- Carries water from a wall union into a tap's body, and carries the tap's weight.
- Positions are from the body's axis, toward the wall.
- Body port: floor at 10.5 mm, and the 3 mm over it stay free for the water; M14x1 thread up to 18.9 mm, then a 15 mm O-ring bore to 20.7 mm. O-ring: 12.5 x 1.5.
- A loose sleeve, bored 15 mm, fills the space from the body to 39 mm and must be clamped there.
- A union nut, bored 19 mm, turns on the nipple from 39.2 to 50 mm and pulls on it at 50 mm. The nipple's end must pass the nut's G3/4 thread.
- Flat gasket, 24 x 15 mm, at 53.5 mm.
- Bending: 139 N, acting 116 mm on the far side of the axis.
- Up to 14 l/min, 65 °C, 25 bar in test.
- Hidden once fitted. 8,000 a year, two per tap.

Bending decides the section. The weakest place is the O-ring's neck, 12.6 mm outside and 8.3 mm inside: 139 × 137 ÷ 159 mm³ = 120 MPa. Half-hard brass CW617N bar yields at about 220 MPa, so it serves, turned and left unplated.

The neck doubles as the O-ring's groove. It lies between the thread and a 14.9 mm land, 2.1 mm wide, and squeezes the 1.5 mm cord to 1.2 mm, or 20%.

At 39 mm the nipple steps up to 18.8 mm. That shoulder clamps the sleeve, and the same diameter carries the nut. Tightening the nut drags the nipple the way it unscrews from the body, so the M14x1 thread is set with thread locker fit for drinking water. The flange is 23.8 mm across, to pass the nut's thread, and 3.5 mm thick.

No spanner can reach the outside once nut and sleeve are on, so an 8 mm hexagon socket, 8 mm deep, is broached in the flange end. Its 8.3 mm pilot is the waterway itself: 14 l/min passes at 4.3 m/s.

CAD program (OpenSCAD, mm):

```openscad
// Inlet nipple.

$fn = 96;

EDGE = 0.3;  // broken edges
LEAD = 0.6;  // lead-ins of threads and seals
PLAY = 0.1;
SQUEEZED = 1.2;
GLAND = 2.1;
PORT_THREAD = 14;  // M14x1, over five turns, stronger than a nipple's neck
PORT_SEAL_D = 15;
PORT_GAP = 3;  // gap over the floor
INLET_FLOOR = 10.5;
INLET_SEAT = 21;
KEY = 8;
KEY_DEPTH = 8;
KEY_PILOT = 0.3;
SLEEVE_END = 39;
// inlet nipple
JOURNAL_D = 19;
FLANGE_D = 23.8;
FLANGE_AT = 50;
FLANGE_END = 53.5;
PORT_ROOT = PORT_SEAL_D - 2 * SQUEEZED;
INLET_TIP = INLET_FLOOR + PORT_GAP;
eps = 0.01;

module hexagon(across_flats) {
    circle(d = across_flats / cos(30), $fn = 6);
}

module nipple() {
    rotate_extrude()
        polygon([
            // A nipple's end in the body: thread, and a relief that holds the O-ring.
            [0, INLET_TIP],
            [PORT_THREAD / 2 - LEAD, INLET_TIP],
            [PORT_THREAD / 2, INLET_TIP + LEAD],
            [PORT_THREAD / 2, INLET_SEAT - GLAND],
            [PORT_ROOT / 2, INLET_SEAT - GLAND],
            [PORT_ROOT / 2, INLET_SEAT],

            // Sleeve, journal and flange
            [(PORT_SEAL_D - PLAY) / 2, INLET_SEAT],
            [(PORT_SEAL_D - PLAY) / 2, SLEEVE_END],
            [(JOURNAL_D - 2 * PLAY) / 2, SLEEVE_END],
            [(JOURNAL_D - 2 * PLAY) / 2, FLANGE_AT],
            [FLANGE_D / 2, FLANGE_AT],
            [FLANGE_D / 2, FLANGE_END - EDGE],
            [FLANGE_D / 2 - EDGE, FLANGE_END],
            [0, FLANGE_END]
        ]);
}

// A nipple's bore, with the key's socket at its outer end.
difference() {
    nipple();

    translate([0, 0, INLET_TIP - eps])
        cylinder(d = KEY + KEY_PILOT, h = FLANGE_END - INLET_TIP + 2 * eps);

    translate([0, 0, FLANGE_END - KEY_DEPTH])
        linear_extrude(KEY_DEPTH + eps)
            hexagon(KEY);
}
```
